One crank on a circuit breaker's main shaft is pulled by the opening spring and stopped by an oil dashpot. A single pin through the crank serves both. Distances run along the pin from the crank's face on the spring's side.
- Crank: 10 mm thick, with a 12 mm hole. The pin must stay firm in it.
- Spring: its line of pull lies 20 mm out from the datum face. The hook is of 4.5 mm wire, 13.5 mm inside, and pulls with up to about 630 N. It has to swing on the pin as the crank turns 44 degrees, without wandering.
- Roller, on the other side: 12 mm bore, 17 mm wide, free to turn, beginning 10.2 mm from the datum.
- The dashpot meets the roller at 21 mm and takes up to 40 J over 12 mm.
- 10,000 operations; 1,500 a year.

The dashpot's blow sizes this pin, not the spring. 40 J over 12 mm is 3,300 N on average, 11 mm outside the crank: 36 N m, or about 220 MPa in a 12 mm journal. Mild steel would be at its yield point, so the pin is turned from 42CrMo4.

- The seat in the crank is 12.03 mm, a press fit. A 16 mm shoulder stops it against the crank's face.
- The roller's journal is 11.95 mm. It is ground in the same holding as the seat, so the two are in line. A clip groove at 27.5 mm keeps the roller on with 0.5 mm of play.
- The spring's end stays 16 mm thick, with a round groove at 20 mm. Its 13 mm neck fits the 13.5 mm hook, and its 2.5 mm radius lets the wire swing while the flanks keep it in place.
- The spring bends the pin most at the undercut beside the shoulder, 11 mm in diameter: 630 N x 20.5 mm = 13 N m, about 100 MPa.

The part in CadQuery (millimetres):

```python
"""Opening pin. Pressed through its crank: the opening spring hooks on one end, the buffer roller runs on the other."""

from math import sqrt
import cadquery as cq

RUNNING = 0.05
PRESS = 0.03
RELIEF_R = 0.5
CLIPS = {5: (4, 9, 0.7), 6: (5, 11, 0.7), 8: (6, 12, 0.7), 10: (8, 16, 1), 12: (9, 18.5, 1.1), 16: (12, 23, 1.3)}  # DIN 6799, by shaft: groove, outside, thickness
CRANK_T = 10
LINK_PLAY = 0.5
PIN_D = 12
OPENING_CRANK_X = 152
BUFFER_ROLLER_W = 17
OPENING_SPRING_X = 132
ANCHOR_D = 16
OPENING_NECK = 13

hook, head, seat, tip = OPENING_SPRING_X - OPENING_CRANK_X, 6, 2.5, 4
edge = 0.5
anchor_r = ANCHOR_D / 2
press_r = (PIN_D + PRESS) / 2
pin_r = (PIN_D - RUNNING) / 2
bottom, top = hook - head, CRANK_T + BUFFER_ROLLER_W + tip

# A round groove for a spring's hook.
neck_r = OPENING_NECK / 2
hook_half = sqrt(seat**2 - (neck_r + seat - anchor_r) ** 2)

# The groove for a DIN 6799 clip.
clip_r = CLIPS[PIN_D][0] / 2
clip_z = CRANK_T + BUFFER_ROLLER_W + LINK_PLAY
clip_top = clip_z + CLIPS[PIN_D][2] + RUNNING

result = (
    cq.Workplane("XZ")
    .moveTo(0, bottom)
    # anchor with the hook groove
    .lineTo(anchor_r - edge, bottom)
    .lineTo(anchor_r, bottom + edge)
    .lineTo(anchor_r, hook - hook_half)
    .threePointArc((neck_r, hook), (anchor_r, hook + hook_half))
    .lineTo(anchor_r, -edge)
    .lineTo(anchor_r - edge, 0)
    # press seat with the grinding relief
    .lineTo(press_r, 0)
    .threePointArc((press_r - RELIEF_R, RELIEF_R), (press_r, 2 * RELIEF_R))
    .lineTo(press_r, CRANK_T)
    # roller seat with the clip groove
    .lineTo(pin_r, CRANK_T)
    .lineTo(pin_r, clip_z)
    .lineTo(clip_r, clip_z)
    .lineTo(clip_r, clip_top)
    .lineTo(pin_r, clip_top)
    .lineTo(pin_r, top - edge)
    .lineTo(pin_r - edge, top)
    .lineTo(0, top)
    .close()
    .revolve(360, (0, 0, 0), (0, 1, 0))
)
```
